A wheelbarrow rests on its wheel and two legs. This is one of them.

- Datum: a point on the underside of the frame rail, 299 mm above the ground. The leg is welded to the rail around this point and behind it. The rail is a 38 x 20 mm flat-oval tube on edge, climbing 9° and spreading 11° outwards to the rear, and is straight for 266 mm behind the datum.
- The foot stands 209 mm behind the datum and 71 mm further out, on a 2.5 mm wear plate welded under it; the plate has a 7 mm drain hole about 11 mm further back.
- A tie to the other leg is welded on about 110 mm behind the datum and 120 mm above the ground; a diagonal brace meets the inside of the foot.
- Load: 850 N standing, plus scraping and side knocks.
- Water must drain out.
- 40,000 a year.

Two joints on the rail hold the foot fore and aft, so I bend one tube to a V instead of welding two posts together. It is S235, 22 x 1.5 mm.

The front limb leaves the rail square, turns 30° at a knee and runs back to the foot. There the tube turns through 150° at a 65 mm radius, about three diameters, and returns to the rail. The plane of the V leans 7° outwards to reach the foot's place.

If the rear limb took all 850 N, at a lever of 65 mm, the bend's radius, the bend would see 850 x 65/464 = 119 MPa.

Both ends are pressed flat in the plane of the V, so each has about 34 mm to weld along the rail. With the ends 247 mm apart, the rear flat finishes 264 mm behind the datum, just inside the straight. A 5 mm hole in the foot drains the tube.

The model, in FreeCAD:

```python
"""Leg. The origin is the datum under the rail; x runs back along the rail, y down the leg."""

from math import atan2, cos, hypot, pi, radians, sin, tan

import FreeCAD as App
import Part
from FreeCAD import Vector

OVAL_H = 38
OVAL_W = 20
NOSE_Y, NOSE_Z, TILT = -260, 218, 9  # middle of the nose loop; slope of the rails
RAIL_X, FORK_L = 78, 311  # the rails run parallel beside the wheel,
SPLAY = 11  # then spread by this angle toward the rear
TUBE_D = 22
TUBE_WALL = 1.5
LEG_AT, LEG_SPAN, LEG_LEAN, LEG_KNEE, LEG_R = 332, 247, 7, 30, 65
BUTT_FLAT = 8
TAPER = 1.2
DRAIN_D = 5
SHOE_T = 2.5
O, X, Y, Z = Vector(0, 0, 0), Vector(1, 0, 0), Vector(0, 1, 0), Vector(0, 0, 1)
RAILS = App.Placement(Vector(0, NOSE_Y, NOSE_Z), App.Rotation(X, TILT))  # each run of the frame's right half lies along its plane's y
RAIL = RAILS * App.Placement(Vector(RAIL_X, FORK_L, 0), App.Rotation(Z, -SPLAY))
LEG = (
    RAIL
    * App.Placement(Vector(0, LEG_AT, (OVAL_W - OVAL_H) / 2), App.Rotation(Y, -LEG_LEAN))
    * App.Placement(Vector(0, 0, -OVAL_W / 2), App.Rotation(Y, -90))
    * App.Placement(O, App.Rotation(Z, 90))
)
LEG_X_DIR = LEG.Rotation.multVec(X)
LEG_Y_DIR = LEG.Rotation.multVec(Y)
FOOT_X = LEG_SPAN - LEG_R  # middle of the foot's bend, as deep as brings the shoe to the floor
FOOT_Y = (
    LEG_R * hypot(LEG_X_DIR.z, LEG_Y_DIR.z) + TUBE_D / 2 + SHOE_T - LEG.multVec(Vector(FOOT_X, 0, 0)).z
) / LEG_Y_DIR.z
KNEE_Y = FOOT_Y - (FOOT_X - LEG_R) / tan(radians(LEG_KNEE))  # middle of the knee's bend


def slot_and_round(wide, thick, d, start, end):
    """The edges of an upright slot at x = start and of a circle at x = end, in matching pairs."""
    r, h = thick / 2, (wide - thick) / 2

    def on_slot(y, z):
        return Vector(start, y, z)

    def on_round(angle):
        return Vector(end, d / 2 * cos(angle), d / 2 * sin(angle))

    slot = [
        Part.LineSegment(on_slot(r, 0), on_slot(r, h)).toShape(),
        Part.Arc(on_slot(r, h), on_slot(0, h + r), on_slot(-r, h)).toShape(),
        Part.LineSegment(on_slot(-r, h), on_slot(-r, -h)).toShape(),
        Part.Arc(on_slot(-r, -h), on_slot(0, -h - r), on_slot(r, -h)).toShape(),
        Part.LineSegment(on_slot(r, -h), on_slot(r, 0)).toShape(),
    ]
    corner = atan2(h, r)
    stops = [0, corner, pi - corner, pi + corner, 2 * pi - corner, 2 * pi]
    arcs = [
        Part.Arc(on_round(a), on_round((a + b) / 2), on_round(b)).toShape()
        for a, b in zip(stops, stops[1:])
    ]
    return slot, arcs


def flat_end(d, length):
    """A tube's end pressed shut: the tip at the origin, the tube along +x, the flat thin in y."""
    thick, wide = 2 * TUBE_WALL, pi * (d - TUBE_WALL) / 2 + TUBE_WALL
    full = length + TAPER * d
    shut, rim = slot_and_round(wide, thick, d, length, full)
    # the bore closes to a slit
    slit, bore = slot_and_round(wide - thick, 0.1, d - 2 * TUBE_WALL, length, full)

    flat = Part.Face(Part.Wire(shut)).extrude(Vector(-length, 0, 0))
    faces = [f for f in flat.Faces if f.CenterOfMass.x < 0.9 * length]
    faces += [Part.makeRuledSurface(a, b) for a, b in zip(shut, rim)]
    faces += [Part.makeRuledSurface(b, a) for a, b in zip(slit, bore)]
    faces.append(Part.Face(Part.Wire(slit)))
    faces.append(Part.Face([Part.Wire(rim), Part.Wire(bore)]))
    skin = Part.makeCompound(faces)
    skin.sewShape()
    return Part.makeSolid(skin.Shells[0])


inset = BUTT_FLAT + TAPER * TUBE_D
bend = radians(LEG_KNEE)
start = Vector(0, inset, 0)
knee_start = Vector(0, KNEE_Y, 0)
knee_middle = Vector(LEG_R * (1 - cos(bend / 2)), KNEE_Y + LEG_R * sin(bend / 2), 0)
knee_end = Vector(LEG_R * (1 - cos(bend)), KNEE_Y + LEG_R * sin(bend), 0)
foot_start = Vector(FOOT_X - LEG_R * cos(bend), FOOT_Y + LEG_R * sin(bend), 0)
foot_middle = Vector(FOOT_X, FOOT_Y + LEG_R, 0)
foot_end = Vector(LEG_SPAN, FOOT_Y, 0)
line = Part.Wire([
    Part.LineSegment(start, knee_start).toShape(),
    Part.Arc(knee_start, knee_middle, knee_end).toShape(),
    Part.LineSegment(knee_end, foot_start).toShape(),
    Part.Arc(foot_start, foot_middle, foot_end).toShape(),
    Part.LineSegment(foot_end, Vector(LEG_SPAN, inset, 0)).toShape(),
])
outside, inside = [
    line.makePipeShell([Part.Wire(Part.makeCircle(r, start, Y))], True, False)
    for r in (TUBE_D / 2, TUBE_D / 2 - TUBE_WALL)
]
leg = outside.cut(inside)
end = flat_end(TUBE_D, BUTT_FLAT)
end.rotate(O, X, 90)
end.rotate(O, Z, 90)
leg = leg.multiFuse([end, end.translated(Vector(LEG_SPAN, 0, 0))]).removeSplitter()
drain = Part.makeCylinder(DRAIN_D / 2, TUBE_D, foot_middle, Y)

result = leg.cut(drain)
Part.show(result)
```
